- Job: one of the two running bars of a portable ladder rail for a welding tractor.
- Frame: 1000 mm long and 300 mm wide over its outer edges. The bars' centrelines lie 140 mm either side of the middle, and the running surface is 20 mm above the ground.
- End ties, 20 mm wide and high, close the frame flush at its four corners. Two inner ties butt against the bar 170 mm either side of mid-length.
- A 6 mm round guide, 990 mm long, sits along the middle of the top; rubber tyres 32 mm wide straddle it.
- Load: up to 500 N from one wheel. On uneven plate the bar may bridge the 340 mm between the inner ties.
- One person carries the finished rail. Flux dust and spatter.
- 600 a year.

The bar has to carry a wheel across a gap and still be light. I take 20 mm square tube with a 2 mm wall in S235, which welds readily to the ties and the guide. Bridging 340 mm, 500 N gives 42.5 N m; over a section modulus of about 740 mm³ that is 57 MPa, with a sag of about 0.26 mm. A solid bar would weigh about 3.1 kg instead of 1.1.

Both ends are sawn at 45 degrees, so the outer side is 1000 mm long and the inner side 960. The mitres meet those of the end ties, which closes the tube's ends against flux and leaves flush corners. There are no holes: everything else is welded on, so the saw is the only machine the bar needs.

The part in build123d (millimetres):

```python
"""Rail bar, along x. The origin is in the middle of the tube, 10 above the ground; the short side, on +y, faces the inside of the frame."""

from build123d import *

SIDES = (-1, 1)
RAIL_LENGTH = 1000
TUBE = 20
TUBE_WALL = 2


def outline(corners, plane=Plane.XY):
    """A polygon through (x, y) or (x, y, corner radius)."""
    with BuildSketch(plane) as sketch:
        Polygon(*[c[:2] for c in corners], align=None)
        for x, y, radius in [c for c in corners if len(c) == 3]:
            fillet(sketch.vertices().sort_by_distance((x, y, 0))[0], radius)
    return sketch.sketch


def slab(x0, x1, y0, y1, radius=0, plane=Plane.XY):
    return outline([(x, y, radius) if radius else (x, y) for x, y in ((x0, y0), (x1, y0), (x1, y1), (x0, y1))], plane)


length = RAIL_LENGTH
mitred = True

with BuildPart() as part:
    extrude(slab(-TUBE / 2, TUBE / 2, -TUBE / 2, TUBE / 2, 2.5, Plane.YZ), length / 2, both=True)
    inner = TUBE / 2 - TUBE_WALL
    extrude(slab(-inner, inner, -inner, inner, 0.5, Plane.YZ), length / 2, both=True, mode=Mode.SUBTRACT)
    for s in SIDES if mitred else ():
        extrude(outline([(s * length / 2, -TUBE / 2), (s * length / 2, TUBE), (s * (length / 2 - 1.5 * TUBE), TUBE)]), TUBE, both=True, mode=Mode.SUBTRACT)

result = part.part
```
